- Right cheek of a robot arm's turret. It holds the shoulder servo and the fixed end of a levelling rod.
- Datum: x rearward from the turning axis, z from the floor. Inner face 22.5 mm from the turret's middle.
- Servo: output at (-12.3, 95); case 22.8 × 12.2 mm, centred at (-7, 95). Its clamp ring's M3 screws pass at z = 95 ± 9.4.
- Turret floor, 3 mm: tabs at x = -10.5 (14 long) and 21.5 (10 long), z = 68.1; M3 nut at x = 3.5.
- Cross plates, 3 mm, at x = -21.7 and 30: tabs at z = 69.5 and 83.5, 6 long; M3 nuts at z = 76.5.
- Rod pivot: M3 bolt at (22.7, 117), about 1 N.
- Servo leads: a place behind the servo for a cable tie, strap 2.5 × 1 mm.
- Servo stall: 0.18 N m.
- Room: screw heads below reach z = 60.9; a lead's connector behind lies 42.9 mm from the axis.
- Indoors; 1,000 a year.

All the interfaces lie in one plane, so a laser-cut sheet of 3 mm plywood joins them directly. The body spans x = -26 to 34 and starts at z = 63.6, which clears the screw heads by 2.7 mm. Its rear corner sweeps a radius of 42.5 mm, just inside the 42.9 mm available.

The rod's pivot stands well above the servo. I raise only a local crest to it instead of the whole top edge. About 2.6 mm of wood remains around the 3.1 mm hole, ample for 1 N. The upper front corner is rounded at 16 mm.

The servo's window is 23.2 × 12.5 mm, so its edges take the stall torque. The clamp screws form their threads in 2.5 mm holes. Slots of 3.1 mm locate floor and cross plates, and 3.2 mm holes pass the screws to their nuts. Two small slots of 3.2 × 2.2 mm, cut behind the servo, take the cable tie's strap.

The model, in build123d:

```python
"""Right side, drawn flat: x is the brief's x and y is its z. The outer face lies at z = 0, the inner face at z = 3."""

from build123d import *

T = 3  # sanded laser plywood, bought to 2.85-3.05
CLEAR, SNUG, PILOT = 3.2, 3.1, 2.5  # an M3 screw passes, stands as a pivot, or forms its own thread in the one sheet
SLOT_W = T + 0.1
TAB_PLAY = 0.2
AXLE_Z = 32.5
WALL_H = 24
BOTTOM_Z = AXLE_Z - WALL_H / 2 - T
DECK_Z = BOTTOM_Z + T + WALL_H
DECK_TOP = DECK_Z + T
BASE_POST_H = 8
BASE_Z = DECK_TOP + BASE_POST_H
SERVO_L = 22.8
SERVO_W = 12.2
EAR_T = 2.5
SERVO_OFFSET = 5.3  # from the middle of the case to the output
HORN_T = 1.5
LEVER_Z = 12.1  # a lever lies between the case and the horn's arm
HORN_Z = LEVER_Z + T
HORN_TOP = HORN_Z + HORN_T
WINDOW = (SERVO_L + 0.4, SERVO_W + 0.3)
COLLAR_SCREW = 9.4
TURRET_SERVO_Z = BASE_Z - T - EAR_T  # its ears lie between two collars under the base plate
FLOOR_Z = TURRET_SERVO_Z + HORN_TOP  # the floor rests on the round horn, and the centre screw clamps it on the hub
SIDE_X, SIDE_Z, SIDE_NOSE_R = (-26, 34), (FLOOR_Z - T, 108.5), 16
FLOOR_TABS, FLOOR_SCREW_X = [(-10.5, 14), (21.5, 10)], 3.5
CROSS_X = (-21.7, 30)
CROSS_TABS = [(69.5, 6), (83.5, 6)]
CROSS_SCREW_Z = 76.5
TIE_SLOTS, TIE_SLOT = [(22.3, 91.8), (22.3, 96.8)], (3.2, 2.2)
SHOULDER = Vector(-12.3, 95)
ROD_W = 8.5
REAR_OFFSET = Vector(35, 22)
ROD_PIVOT = SHOULDER + REAR_OFFSET


def holes(points, d):
    with BuildSketch() as sketch:
        with Locations(*points):
            Circle(d / 2)
    return sketch.sketch


def row(tabs, at, along, width, play):
    """Rectangles, given as (place, length), on the line y = at (along "x") or x = at (along "y")."""
    with BuildSketch() as sketch:
        for place, length in tabs:
            with Locations((place, at) if along == "x" else (at, place)):
                Rectangle(length + play, width, rotation=0 if along == "x" else 90)
    return sketch.sketch


def slot_row(tabs, at, along):
    return row(tabs, at, along, SLOT_W, TAB_PLAY)


def servo_window(x, y):
    return Pos(x, y) * Rectangle(*WINDOW, mode=Mode.PRIVATE)


def side_openings():
    """What both turret sides share."""
    servo_x = SHOULDER.X + SERVO_OFFSET
    with BuildSketch() as sketch:
        add(servo_window(servo_x, SHOULDER.Y))
        add(holes([(servo_x, SHOULDER.Y + k * COLLAR_SCREW) for k in (-1, 1)], PILOT))
        add(slot_row(FLOOR_TABS, FLOOR_Z + T / 2, "x"))
        for x in CROSS_X:
            add(slot_row(CROSS_TABS, x, "y"))
        add(holes([(FLOOR_SCREW_X, FLOOR_Z + T / 2), *[(x, CROSS_SCREW_Z) for x in CROSS_X]], CLEAR))
        with Locations(*TIE_SLOTS):
            Rectangle(*TIE_SLOT)
    return sketch.sketch


(front, rear), (low, high) = SIDE_X, SIDE_Z
crest = (ROD_PIVOT.X, ROD_PIVOT.Y + ROD_W * 0.7)
corners = [((front, low), 2), ((rear, low), 2), ((rear, high + 4), 6), (crest, 4), ((ROD_PIVOT.X - 10, high + 4), 10), ((front, high), SIDE_NOSE_R)]
with BuildPart() as side:
    with BuildSketch() as outline:
        Polygon(*[point for point, _ in corners], align=None)
        for point, radius in corners:
            fillet(outline.vertices().sort_by_distance(point)[0], radius)
        add(side_openings(), mode=Mode.SUBTRACT)
        add(holes([ROD_PIVOT], SNUG), mode=Mode.SUBTRACT)
    extrude(amount=T)

result = side.part
```
